A toy motor unit has three planetary stages in line, and they share one fixed internal gear. That gear is yours.

Datum: its front end, which rests on a ledge of the shell; z runs toward the motor. A flat plate closes the rear at 12.8 mm.

Planets have 12 teeth, module 0.5, 25 degree pressure angle, on axes 6 mm from the centre. They run at z = 1.55 to 4.25, 5.75 to 8.45 and 9.95 to 12.65. Between them turn carrier plates 16 mm across, at z = 0.2 to 1.4, 4.4 to 5.6 and 8.6 to 9.8. All of these go in from the rear.

The shell's room is square, 26.3 mm wide at the front end and 26.5 mm at the rear. It must stop the gear turning.

With the output held, the gear takes 0.11 N m in all and about 3 N on a tooth. Greased, indoors, 20,000 a year.

Planets of 12 teeth on a 6 mm orbit reach a pitch radius of 9 mm, so the ring has 36 teeth. I mould it in acetal, which wears well against small greased gears.

The body is 22 mm across at its widest and leaves about 1.3 to 1.45 mm behind the tooth roots. A square flange, 26.2 mm wide and 1.6 mm thick, keys it into the shell with 0.2 mm of play. At 0.11 N m the flange needs no other fixing.

The teeth have no draft, so that all three stages mesh alike. To keep the draws short, two toothed cores come in from the ends, 5.0 and 7.8 mm long. They meet at z = 5.0, beside the middle carrier plate. No planet runs on a small step there. The front planets slide past it once, as they go in, so it must stay below the 0.08 mm of backlash. The flange starts at that plane too, and the outside tapers 1 degree from it both ways.

At the rear the last 0.3 mm of each tooth is pointed, so planets find their gaps as they slide in.

The model, in FreeCAD:

```python
"""Ring gear. One ring for all three stages; its square flange keys it to the shell.
Here z counts from the shell's front end: the gear's own front end, the brief's datum, lies at z = 19.1."""

import math
import FreeCAD as App
import Part
from FreeCAD import Vector

DRAFT = 1.0
MOTOR_W = 29.8
MOTOR_SEAM = 44
MOTOR_WALL = 1.5
CORE_DRAFT = 0.6
FRONT_BAR_END = 19.1
MODULE, SUN_TEETH, PLANET_TEETH, PRESSURE_ANGLE, BACKLASH = 0.5, 12, 12, 25, 0.08
RING_TEETH = SUN_TEETH + 2 * PLANET_TEETH
STAGES = 3
CARRIER_T = 1.2
PLANET_T = 2.7
END_FLOAT = 0.15
TOOTH_LEAD, TOOTH_POINT = 0.3, 0.35  # the teeth that slide into mesh end in a point: its length, and how much thinner and lower it is
STAGE_PITCH = CARRIER_T + PLANET_T + 2 * END_FLOAT
SEAT_PLAY = 0.2
OUTPUT_Z = FRONT_BAR_END + 0.2
RING_D, RING_FLANGE_T = 22, 1.6
MOUNT_Z = OUTPUT_Z + STAGES * STAGE_PITCH


def post(d, z0, z1, draft):
    """A round post, d across at z0, that narrows toward z1 by its draft."""
    tip = d / 2 - abs(z1 - z0) * math.tan(math.radians(draft))
    return Part.makeCone(d / 2, tip, abs(z1 - z0), Vector(0, 0, z0), Vector(0, 0, math.copysign(1, z1 - z0)))


def involute(teeth, inner, outer, thicker):
    """A toothed outline between two radii, with a tooth on +x that is so much thicker than half the pitch."""
    pitch_r, alpha = MODULE * teeth / 2, math.radians(PRESSURE_ANGLE)
    base = pitch_r * math.cos(alpha)
    inv = lambda a: math.tan(a) - a
    half = lambda r: math.pi / teeth / 2 + thicker / pitch_r / 2 + inv(alpha) - inv(math.acos(base / r))
    spot = lambda r, a: Vector(r * math.cos(a), r * math.sin(a), 0)
    radii = (inner, (inner + outer) / 2, outer)
    edges = []
    for k in range(teeth):
        mid, following = 2 * math.pi * k / teeth, 2 * math.pi * (k + 1) / teeth
        rise = [spot(r, mid - half(r)) for r in radii]
        fall = [spot(r, mid + half(r)) for r in reversed(radii)]
        edges += [
            Part.Arc(*rise).toShape(),
            Part.LineSegment(rise[-1], fall[0]).toShape(),
            Part.Arc(*fall).toShape(),
            Part.LineSegment(fall[-1], spot(inner, following - half(inner))).toShape(),
        ]
    return Part.Wire(edges)


def shell_room(z):
    """The front shell's inside width at z."""
    return MOTOR_W - 2 * MOTOR_WALL - 2 * (MOTOR_SEAM - z) * math.tan(math.radians(CORE_DRAFT))


RING_PARTING = OUTPUT_Z + STAGE_PITCH + CARRIER_T / 2  # beside a carrier's plate, where no planet runs


def ring_bore():
    """The cutter for the ring's teeth, which are pointed where the planets go in."""
    tip, root = MODULE * (RING_TEETH / 2 - 0.85), MODULE * (RING_TEETH / 2 + 1.1)
    full, mouth = (
        involute(RING_TEETH, tip + more, root, BACKLASH / 2 + more).rotated(Vector(0, 0, 0), Vector(0, 0, 1), 180 / RING_TEETH)
        for more in (0, TOOTH_POINT)
    )
    straight = Part.Face(full.translated(Vector(0, 0, FRONT_BAR_END))).extrude(Vector(0, 0, MOUNT_Z - TOOTH_LEAD - FRONT_BAR_END))
    pointed = Part.makeLoft(
        [full.translated(Vector(0, 0, MOUNT_Z - TOOTH_LEAD)), mouth.translated(Vector(0, 0, MOUNT_Z))], True, True
    )
    return straight.fuse(pointed).removeSplitter()


side = shell_room(RING_PARTING) - SEAT_PLAY
flange = Part.makeBox(side, side, RING_FLANGE_T, Vector(-side / 2, -side / 2, RING_PARTING))
flange = flange.makeFillet(4, [e for e in flange.Edges if e.BoundBox.ZLength > RING_FLANGE_T / 2])

part = flange.multiFuse([post(RING_D, RING_PARTING, z, DRAFT) for z in (FRONT_BAR_END, MOUNT_Z)]).removeSplitter()

result = part.cut(ring_bore())
Part.show(result)
```
